A vented diesel tank on a field machine is a folded U-shaped shell, closed by two ends and a top. This part is the end that carries the level gauge.

- The shell's outside is 520 mm wide, with bottom corners of 6 mm radius. Its walls end 368 mm above the floor's underside, where the top lies.
- The gauge hangs on two hollow M12 bolts. They screw into 32 mm round bosses welded on the outside, on the centre line, 78 and 332 mm above the same datum. Fuel must reach both bolts.
- The filler neck rises 440 mm above the top. Filled to its brim, the fuel presses with up to 6.6 kPa.
- The seams must stay tight under engine shake.
- Yearly need: 25.

This is a flat closing panel, laser-cut from 2 mm mild steel S235, which welds readily. The outline is 520 x 368 mm and repeats the shell's 6 mm corners, so the seam runs along matching edges.

If the full 6.6 kPa acted over the whole panel, its edges would see about 0.44 x 0.0066 x 368² / 2² = 98 MPa. No bead or rib is needed.

Two 16 mm holes at 78 and 332 mm let fuel into the hollow bolts. They are 4 mm larger than the thread, so a small error in placing a boss does not cover the bolt's end. They also leave 8 mm of sheet under each boss, all round. The panel is powder coated with the finished tank.

CAD program (build123d, mm):

```python
"""Gauge side."""

import math
from build123d import *

SIDES = (-1, 1)
TANK = (230, 520, 370)
TANK_T = 2
BOSS_THREAD = 12
GAUGE_PITCH = 254
GAUGE_Z = 205
GAUGE_PORTS = [(0, GAUGE_Z + s * GAUGE_PITCH / 2) for s in SIDES]


def profile(points, plane=Plane.XY):
    """A sketch of a closed outline; a third number rounds that corner."""
    corners = []
    for before, here, after in zip(points[-1:] + points[:-1], points, points[1:] + points[:1]):
        corner, radius = Vector(*here[:2]), here[2] if len(here) > 2 else 0
        if radius:
            a, b = ((Vector(*other[:2]) - corner).normalized() for other in (before, after))
            half = math.radians(a.get_angle(b)) / 2
            back, crown = radius / math.tan(half), radius / math.sin(half) - radius
            corners.append((corner + a * back, corner + (a + b).normalized() * crown, corner + b * back))
        else:
            corners.append((corner,))
    with BuildSketch(plane) as sketch:
        with BuildLine():
            for this, following in zip(corners, corners[1:] + corners[:1]):
                if len(this) == 3:
                    ThreePointArc(*this)
                if (this[-1] - following[0]).length > 1e-6:
                    Line(this[-1], following[0])
        make_face()
    return sketch.sketch


def mirrored(points):
    """A symmetric outline from its right half."""
    return points + [(-p[0], *p[1:]) for p in points[::-1] if p[0]]


def slab(sketch, thickness, mode=Mode.ADD):
    """Extrudes a sketch equally to both sides."""
    extrude(sketch, thickness / 2, both=True, mode=mode)


def holes(spots, diameter, plane=Plane.XY, depth=None):
    """Holes at spots of a plane: right through, or to a depth below it."""
    with Locations(plane), Locations(*[(*spot, -depth / 2 if depth else 0) for spot in spots]):
        Cylinder(diameter / 2, depth or 6000, mode=Mode.SUBTRACT)


def tank_side(length=TANK[1]):
    slab(profile(mirrored([(length / 2, 0, 3 * TANK_T), (length / 2, TANK[2] - TANK_T)]), Plane.YZ), TANK_T)


with BuildPart() as side:
    tank_side()
    holes(GAUGE_PORTS, BOSS_THREAD + 4, Plane.YZ)

result = side.part
```
